We need the outer case of a mains-powered bench heater, 2,400 a year. Datum: x from the centre line, y back from the front edge as it would be unrounded, z up from the bench.

- A steel floor, 206.2 wide from y 14.2 to 281, closes it at z 10. It hangs on four M3 pillars with tops at z 65.5, x ±89, y 92 and 248. Its rear panel is 200 wide, has its outer face at y 285 and reaches z 64.
- The 150 °C well hangs under the deck (top at z 82) on M3 screws at x ±95, y 136 and 196, flange at z 70.5. It pulls with 32 N. Its neck, 158 x 101, rises at y 166 inside a 1.8 mm seal.
- Hinge screws, M3: x ±54 and ±62, y 237.8.
- The front slopes 21° up from z 53 under a 202 x 69 film, 0.2 thick. A 180 x 60 circuit board lies 13.3 below and takes 6 N pushes on keys and a knob. Measured up the slope from the same edge, the film's middle is at x 0, 42.5 up, and the board's at x -2, 44 up. Two displays, 50.3 x 19, sit at x -54 and 4, 56 up, each with a key below it, 29 up; two 3 mm lamps at x -84, 51 and 61 up; the knob's 7 mm bush at x 76, 29 up. The board's M3 screws are at x -86 and 58, 70 up, and at x 76, 56 up.

The deck's edge nears 100 °C. Spills are common; warm air must escape.

The case must insulate, carry many fixings and survive about 100 °C beside the well. Flame-retardant polycarbonate does that where ABS would soften, and 2,400 a year repays an injection mould. Walls are 3.2 mm with 1° of draft.

Bosses 7.6 mm across hold heat-set M3 inserts for pillars and well; each well boss carries only 8 N. The hinge holes are blind, with 2 mm left under them, so liquid can't follow the screws inside. A rib from wall to wall stiffens the deck there.

Five slotted ribs hold the circuit board's lower edge against finger pushes, and three bosses take its screws. Those bosses are drilled after moulding, because their holes stand square to the sloping panel and not along the mould's pull. A ring 4 mm high round the knob's shaft turns spills aside.

Each flank has 67 vents of 3 mm, formed by pins on a slide. The rear is open up to z 59 for the steel panel.

CAD program (CadQuery, mm):

```python
"""Housing."""

import math
import cadquery as cq

WIDTH, REAR, DECK, NOSE = 210, 290, 82, 53
FLOOR = 10  # the housing's rim, on its feet
WALL, DRAFT, CORE_DRAFT = 3.2, 1, 0.5
SLOPE, CHIN = 21, 16  # the panel from level, the face under the nose from upright
NOSE_R, CREASE_R, REAR_R, EDGE_R = 8, 4, 6, 1.5
VENT_AT, VENT_D, VENT_STEP, VENT_RINGS = (50, 41), 3, 5.5, (1, 6, 14, 20, 26)
BAY_TOP = 59  # the rear is open to here, for the base's socket panel
LIP = 1.5  # the wall outside the base's rebate
INSERT_D = 4
INSERT_L = 5
INSERT_HOLE = 6.5
BOSS_D = 7.6
OVERLAY, OVERLAY_AT, OVERLAY_T, MEMBRANE_T = (202, 69), (0, 42.5), 0.1, 0.1
WINDOW_R = 3
WINDOWS = [(-54, 56), (4, 56)]
KEYS = [(x, 29) for x, _ in WINDOWS]
KEY_OPENING, KEY_PLAY, SWITCH_H = 24, 0.1, 13  # tactile switch 6 x 6 x 13
LAMP_D, LAMPS = 3, [(-84, 61), (-84, 51)]
KNOB_AT = (76, 29)
DISPLAY = (50.3, 19)
BUSH_D = 7
DAM_D, DAM_WALL, DAM_H = 18, 1.6, 4  # a ring that stands up inside the knob and turns spills aside
PCB, PANEL_BOARD, PANEL_BOARD_AT = 1.6, (180, 60), (-2, 44)
POST_D, POST_CORE = 8.4, 2.2
PANEL_SCREWS = [(-86, 70), (58, 70), (76, 56)]
HOOKS, HOOK_T, HOOK_LAP, BOARD_SLIDE = (-68, -43, -10, 18, 76), 1.8, 1.2, 1.5  # slotted ribs, into which the board's lower edge slides
WELL_Y = 166
WELL, WELL_R, WELL_DEPTH = (153, 96), 0.8, 50
FLANGE_TOP = 37
NECK, NECK_R = (WELL[0] + 5, WELL[1] + 5), WELL_R + 2.5
KERB = 1.5  # the well's collar, which ends in its neck, stands this far over the deck, as does the seal
NECK_GAP = 1.8
EARS = [(x, y) for x in (-95, 95) for y in (-30, 30)]
AXIS_BEHIND = 63.5
BLOCK_X = 58
BLOCK_SCREW_Y = 8.3
BLOCK_SCREW_PITCH = 8
SHEET = 1.52
BASE_FRONT = 14.2
BASE_BACK = 281
SEAT_H = 4
PILLAR = 50
BASE_SCREWS = [(x, y) for x in (-89, 89) for y in (92, 248)]


def tan(angle): return math.tan(math.radians(angle))


def point(place, x, y, z):
    """Where a place's local point lies in the housing."""
    return cq.Vector(*(place * cq.Location((x, y, z))).toTuple()[0])


FILM = OVERLAY_T + MEMBRANE_T
BOARD_DROP = FILM + KEY_PLAY + SWITCH_H
PLATE_Z = DECK + KERB - WELL_DEPTH
AXIS_Y = WELL_Y + AXIS_BEHIND
BLOCK_SCREWS = [(s * BLOCK_X + k * BLOCK_SCREW_PITCH / 2, AXIS_Y + BLOCK_SCREW_Y) for s in (-1, 1) for k in (-1, 1)]
PANEL = cq.Location((0, 0, NOSE), (1, 0, 0), SLOPE)
BOARD = PANEL * cq.Location((0, 0, -BOARD_DROP))
BOARD_EDGE = BOARD * cq.Location((0, PANEL_BOARD_AT[1] - PANEL_BOARD[1] / 2, 0))
HOOK_TIP = point(BOARD_EDGE, 0, 0, -PCB) + cq.Vector(0, HOOK_LAP, 0)


def cones(points, radius, top, height, plane="XY"):
    """Cones that stand on the plane's points."""
    cone = cq.Solid.makeCone(radius, top, height)
    return cq.Workplane(plane).pushPoints(points).eachpoint(lambda loc: cone.moved(loc), True)


def panel_slab(low, high):
    """All the room between two heights over the panel."""
    return cq.Workplane(cq.Plane(PANEL)).workplane(offset=low).rect(3 * REAR, 3 * REAR).extrude(high - low)


def flank_outline(inset, low, high):
    """The housing's drafted width between two heights, seen from the front."""
    bottom, top = (WIDTH / 2 - inset - (z - FLOOR) * tan(DRAFT) for z in (low, high))
    return [(-bottom, low), (bottom, low), (top, high), (-top, high)]


def round_neck(out):
    """The outline that lies so far outside the collar's neck."""
    return cq.Sketch().rect(NECK[0] + 2 * out, NECK[1] + 2 * out).vertices().fillet(NECK_R + out)


def case(inset=0):
    """The housing's outer body, or the room inside it."""
    below = -2 * WALL
    nose = (0, NOSE)
    crease = ((DECK - NOSE) / tan(SLOPE), DECK)
    rear = (REAR - (DECK - FLOOR) * tan(DRAFT), DECK)
    outline = cq.Wire.makePolygon(
        [nose, ((NOSE - below) * tan(CHIN), below), (REAR + (FLOOR - below) * tan(DRAFT), below), rear, crease],
        close=True)
    if inset:
        outline = outline.offset2D(-inset, "intersection")[0]
    side = cq.Sketch().face(outline)
    for corner, radius in ((nose, NOSE_R), (crease, CREASE_R), (rear, REAR_R)):
        side = side.reset().vertices(cq.selectors.NearestToPointSelector((*corner, 0))).fillet(radius - inset)
    flanks = (
        cq.Workplane("XZ")
        .polyline(flank_outline(inset, 2 * below, 2 * DECK)).close()
        .extrude(2 * REAR, both=True)
    )
    above_floor = cq.Workplane(origin=(0, 0, FLOOR)).box(2 * WIDTH, 3 * REAR, 2 * DECK, centered=(True, True, False))
    return (
        cq.Workplane("YZ").placeSketch(side.reset()).extrude(WIDTH, both=True)
        .intersect(flanks)
        .faces("<X or >X").edges().filter(lambda e: e.Center().z > FLOOR)
        .fillet(max(EDGE_R - inset, 0.8))
        .intersect(above_floor)
    )


def vent_holes():
    holes = cq.Workplane("YZ", origin=(WIDTH / 2 - 2 * WALL, *VENT_AT))
    for ring, count in enumerate(VENT_RINGS):
        holes = holes.polarArray(ring * VENT_STEP, 90, 360, count).circle(VENT_D / 2)
    return holes.extrude(3 * WALL).mirror("YZ", union=True)  # the left field


def overlay_recess():
    outline = (
        cq.Sketch()
        .push([OVERLAY_AT]).rect(OVERLAY[0] + 0.6, OVERLAY[1] + 0.6).reset()
        .vertices().fillet(WINDOW_R + 0.3).reset()
    )
    return cq.Workplane(cq.Plane(PANEL)).placeSketch(outline).extrude(FILM, both=True)


def hinge_holes():
    return cq.Workplane(origin=(0, 0, DECK)).pushPoints(BLOCK_SCREWS).circle(INSERT_D / 2).extrude(-INSERT_HOLE)


def knob_dam():
    """Drawn along the mould's pull and cut off parallel to the panel."""
    foot = [point(PANEL, *KNOB_AT, DAM_H / 2) - cq.Vector(0, 0, DAM_D / 2)]
    outer, inner, slant = DAM_D / 2, DAM_D / 2 - DAM_WALL - 0.3, DAM_D * tan(DRAFT)
    return (
        panel_slab(-FILM, DAM_H)
        .intersect(cones(foot, outer, outer - slant, DAM_D))
        .cut(cones(foot, inner, inner + slant, DAM_D))
    )


def panel_posts():
    """Cored bosses for the panel board, likewise."""
    feet = [point(BOARD, *at, INSERT_L / 2) - cq.Vector(0, 0, INSERT_L) for at in PANEL_SCREWS]
    height = BOARD_DROP + INSERT_L
    slant = height * tan(CORE_DRAFT)
    return (
        panel_slab(-BOARD_DROP, -WALL / 2)
        .intersect(cones(feet, POST_D / 2, POST_D / 2 + slant, height))
        .cut(cones(feet, POST_CORE / 2, POST_CORE / 2 - slant, height))
    )


def board_hooks():
    """They bear the push on keys and knob; their slots open along the lifter's way."""
    throat, mouth = (point(BOARD_EDGE, 0, v, 0.1) for v in (-0.5, 5))
    ribs = (
        cq.Workplane("ZX")
        .pushPoints([(HOOK_TIP.z - 5 + (DECK - NOSE) / 2, x) for x in HOOKS])
        .rect(DECK - NOSE, HOOK_T)
        .extrude(HOOK_TIP.y, taper=CORE_DRAFT)
    )
    slot = (
        cq.Workplane("YZ")
        .polyline([(throat.y, HOOK_TIP.z), (mouth.y, HOOK_TIP.z), (mouth.y, mouth.z), (throat.y, throat.z)]).close()
        .extrude(WIDTH, both=True)
    )
    return case(WALL - 0.5).intersect(ribs).cut(slot)


def panel_openings():
    """Openings under the overlay, along the mould's pull."""
    def slid(points): return [(x, y + BOARD_SLIDE / 2) for x, y in points]

    outlines = (
        cq.Sketch()
        .push(slid(WINDOWS)).rect(DISPLAY[0] + 1, DISPLAY[1] + 2 + BOARD_SLIDE).reset()
        .vertices().fillet(0.5).reset()
        .push(KEYS).circle(KEY_OPENING / 2).reset()
        .push(slid(LAMPS)).slot(BOARD_SLIDE + 0.5, LAMP_D + 1.5, 90).reset()
        .push(slid([KNOB_AT])).circle((BUSH_D + 2 + BOARD_SLIDE) / 2).reset()
    )
    start = cq.Location((0, 0, -WALL)) * PANEL * cq.Location((0, 0, -WALL / 2))
    pull = cq.Vector(0, 0, 2 * WALL)
    return cq.Workplane().newObject([cq.Solid.extrudeLinear(face.moved(start), pull) for face in outlines])


def housing_moulding():
    ceiling, seat, flange = DECK - WALL, FLOOR + SHEET + SEAT_H + PILLAR, PLATE_Z + FLANGE_TOP
    ears = [(x, WELL_Y + y) for x, y in EARS]
    housing = case().cut(case(WALL))

    # rebate for the base
    housing = housing.cut(
        cq.Workplane(origin=(0, BASE_FRONT - 0.4, FLOOR))
        .box(WIDTH - 2 * LIP, BASE_BACK - BASE_FRONT + 0.8, SHEET, centered=(True, False, False))
    )
    housing = housing.cut(
        cq.Workplane("XZ", origin=(0, REAR, 0))
        .polyline(flank_outline(WALL, FLOOR, BAY_TOP)).close()
        .extrude(2 * WALL)
    )

    # bosses for the base's pillars, tied to the walls
    height = ceiling - seat + 0.5
    feet = [(x, y, seat) for x, y in BASE_SCREWS]
    ties = (
        cq.Workplane(origin=(0, 0, seat))
        .pushPoints([(math.copysign(WIDTH / 2 - 8, x), y) for x, y in BASE_SCREWS])
        .rect(11, 1.4)
        .extrude(height, taper=-DRAFT)
    )
    housing = (
        housing
        .union(cones(feet, BOSS_D / 2, BOSS_D / 2 + height * tan(DRAFT), height))
        .union(ties)
        .cut(cones(feet, INSERT_D / 2, INSERT_D / 2 - 0.12, ceiling - seat))
    )

    # bosses for the collar
    height = ceiling - flange
    feet = [(x, y, flange) for x, y in ears]
    housing = (
        housing
        .union(cones(feet, BOSS_D / 2, BOSS_D / 2 + height * tan(DRAFT), height))
        .cut(cones(feet, INSERT_D / 2, INSERT_D / 2 - 0.08, height))
    )

    # pads under the hinges, so that their holes are blind
    pads = (
        cq.Workplane(origin=(0, 0, ceiling))
        .pushPoints([(s * BLOCK_X, AXIS_Y + BLOCK_SCREW_Y) for s in (-1, 1)])
        .slot2D(BLOCK_SCREW_PITCH + 8, 8)
        .extrude(WALL - INSERT_HOLE - 2, taper=DRAFT)
    )
    # a rib from wall to wall stiffens the deck there
    rib = (
        cq.Workplane(origin=(0, AXIS_Y + BLOCK_SCREW_Y, ceiling))
        .rect(WIDTH - 2 * WALL, 1.8)
        .extrude(-2.5 * WALL, taper=DRAFT)
    )
    housing = housing.union(pads).union(rib).cut(hinge_holes())

    # the well's opening; the gasket keeps the collar's heat off the deck
    housing = housing.cut(
        cq.Workplane(origin=(0, WELL_Y, DECK))
        .placeSketch(round_neck(NECK_GAP).reset())
        .extrude(-WALL, taper=-DRAFT)
    )

    return (
        housing
        .union(panel_posts())
        .union(board_hooks())
        .cut(panel_openings())
        .cut(overlay_recess())
        .union(knob_dam())
        .cut(vent_holes())
    )


# drilled square to the panel, for inserts
drill = cq.Workplane(cq.Plane(BOARD)).pushPoints(PANEL_SCREWS).circle(INSERT_D / 2).extrude(INSERT_HOLE)
drill_tips = cones([(x, y, INSERT_HOLE) for x, y in PANEL_SCREWS], INSERT_D / 2, 0, 0.3 * INSERT_D, cq.Plane(BOARD))

result = housing_moulding().cut(drill).cut(drill_tips)
```
